- Closes the front of an outdoor car charger and lets a 13.56 MHz card reader work through it.
- Datum: middle of the body's front plane; x right, z up, depth measured backward, mm.
- Body: x ±350, z −134 to 136. The layer below starts at z −134 and must not be touched.
- Chassis rim: ends at x ±346.9, with M4 threads at z ±80, depth 26.
- Behind: lid screw heads from depth 16.9; the top cover's edge at 16.3; end frames at 30 up to x ±346.5, and at 35 beyond.
- Reader window: 66 × 32, corners 4, centred at x 161, z 12. Its 152 × 56 flange is bonded inside, centred at x 188; the reader's coil reaches past the window.
- The reader's 4.5 mm lead leaves at the right end, z 0, depth 13, and turns back.
- Loads: own weight and a hand's push.
- Sun, rain, −25 to 55 °C; 4,000 a year.

Metal would block the reader's field, and its coil reaches past the window, so the whole panel is plastic: flame-retardant polycarbonate, injection moulded with walls of about 3 mm.

- **Ends:** flanges 34 mm deep reach over the rim, so the four screws go in from the sides and the front shows none. Slides in the mould form these flanges' outsides and holes.
- **Top and bottom:** lips only 16 mm deep; the upper one stops 0.3 mm short of the top cover.
- **Height:** 269.5 mm, which leaves 0.5 mm to the layer below, so the panel carries none of the stack.
- **Ribs:** two across the full width, 11 mm high, stiffen the large face. At 1.8 mm thick they're thin enough beside a 3 mm wall to limit sink marks, and they end at depth 14, clear of the lid screws.
- **Window opening:** 0.3 mm larger than the window all round.
- **Lead:** a notch 20 mm wide in the right flange lets it out and back to its socket.

CAD program (build123d, mm):

```python
"""Front panel. Face down, y downward. It is plastic, which lets the card reader's field through."""

import math
from build123d import *

WIDTH, HEIGHT, DEPTH = 700, 270, 260
DRAFT, FINE_DRAFT, SEAM = 1, 0.6, 0.3
WALL_R, ROOT_R = 1.3, 0.8  # inside corners of the mouldings: between walls, and at thin walls, ribs and tubes
M4_HOLE = 4.5
SHEET = 2
PANEL_T = 3
FRONT_Y = -DEPTH / 2
FLOOR_Y = 36
RIM = 144
RIM_T = 8
RIM_W = WIDTH - 2 * PANEL_T - 0.2
LAYER_GAP = 0.5
PANEL_LIP, PANEL_END, PANEL_SCREW_Z = 16, 34, 80
WINDOW_X = 161
WINDOW_Z = 12
WINDOW_W = 66
WINDOW_H = 32


def lean(height, draft=DRAFT):
    return abs(height) * math.tan(math.radians(draft))


def cut(shape):
    add(shape, mode=Mode.SUBTRACT)


def block(width, length, corner, z0, z1, draft=0, at=((0, 0),)):
    """Blocks that narrow by their draft from z0 to z1."""
    with BuildPart() as one:
        for z in (z0, z1):
            less = lean(z - z0, draft)
            with BuildSketch(Plane.XY.offset(z)) as outline:
                Rectangle(width - 2 * less, length - 2 * less)
                if corner:
                    fillet(outline.vertices(), corner - less)
        loft(ruled=True)
    return [Pos(*place) * one.part for place in at]


def post(d, z0, z1, draft=0, at=((0, 0),)):
    """Round bosses or holes that narrow by their draft from z0 to z1."""
    one = turned((0, z0), (d / 2, z0), (d / 2 - lean(z1 - z0, draft), z1), (0, z1))
    return [Pos(*place) * one for place in at]


def turned(*profile):
    with BuildPart() as part:
        with BuildSketch(Plane.XZ):
            Polygon(*profile, align=None)
        revolve()
    return part.part


def level(shape, z):
    """The edges that lie flat at this height."""
    return shape.edges().filter_by(lambda edge: all(abs((edge @ t).Z - z) < 0.01 for t in (0, 0.5, 1)))


def eased(shapes, radius, z):
    """Blocks made one, with their edges at this height rounded."""
    with BuildPart() as part:
        add(shapes)
        fillet(level(part, z), radius)
    return [part.part]


def moved(places, shapes):
    return [place * shape for place in places for shape in shapes]


def panel_room(grow=0):
    return block(RIM_W + 0.3 + 2 * grow, HEIGHT - 2 * PANEL_T + 2 * grow, 2, PANEL_END, PANEL_T - grow, FINE_DRAFT, [(0, -(SHEET + LAYER_GAP) / 2)])


high, middle = HEIGHT - LAYER_GAP, [(0, -(SHEET + LAYER_GAP) / 2)]
with BuildPart() as room:
    add(block(WIDTH, HEIGHT, 0, PANEL_T, PANEL_END))
    cut(block(WIDTH + 2, 1.8, 0, PANEL_T, PANEL_LIP - 2, FINE_DRAFT, [(0, -75), (0, 75)]))  # ribs
    fillet(level(room, PANEL_T).filter_by(Axis.X), ROOT_R)
    add(eased(panel_room(), WALL_R, PANEL_T), mode=Mode.INTERSECT)
with BuildPart() as part:
    add(block(WIDTH + 2, high, 0, PANEL_LIP, 0, FINE_DRAFT, middle) + block(WIDTH + 2, high - 12, 0, PANEL_LIP, PANEL_END, DRAFT, middle))
    add(block(WIDTH, 2 * HEIGHT, 0, 0, PANEL_END), mode=Mode.INTERSECT)
    fillet(part.edges().group_by(Axis.Z)[0].filter_by(Axis.X), 2)
    cut([room.part, *block(WINDOW_W + 2 * SEAM, WINDOW_H + 2 * SEAM, 4 + SEAM, 0, PANEL_T, at=[(WINDOW_X, -WINDOW_Z)])])
    cut(moved([Plane.YZ.location], post(M4_HOLE, -WIDTH, WIDTH, at=[(s * PANEL_SCREW_Z, FLOOR_Y - FRONT_Y - RIM + RIM_T / 2) for s in (-1, 1)])))
    cut(moved([Plane.YZ.location], block(20, 52, 5, RIM_W / 2 - 1, WIDTH, at=[(0, PANEL_END)])))  # passes the reader's lead

result = part.part
```
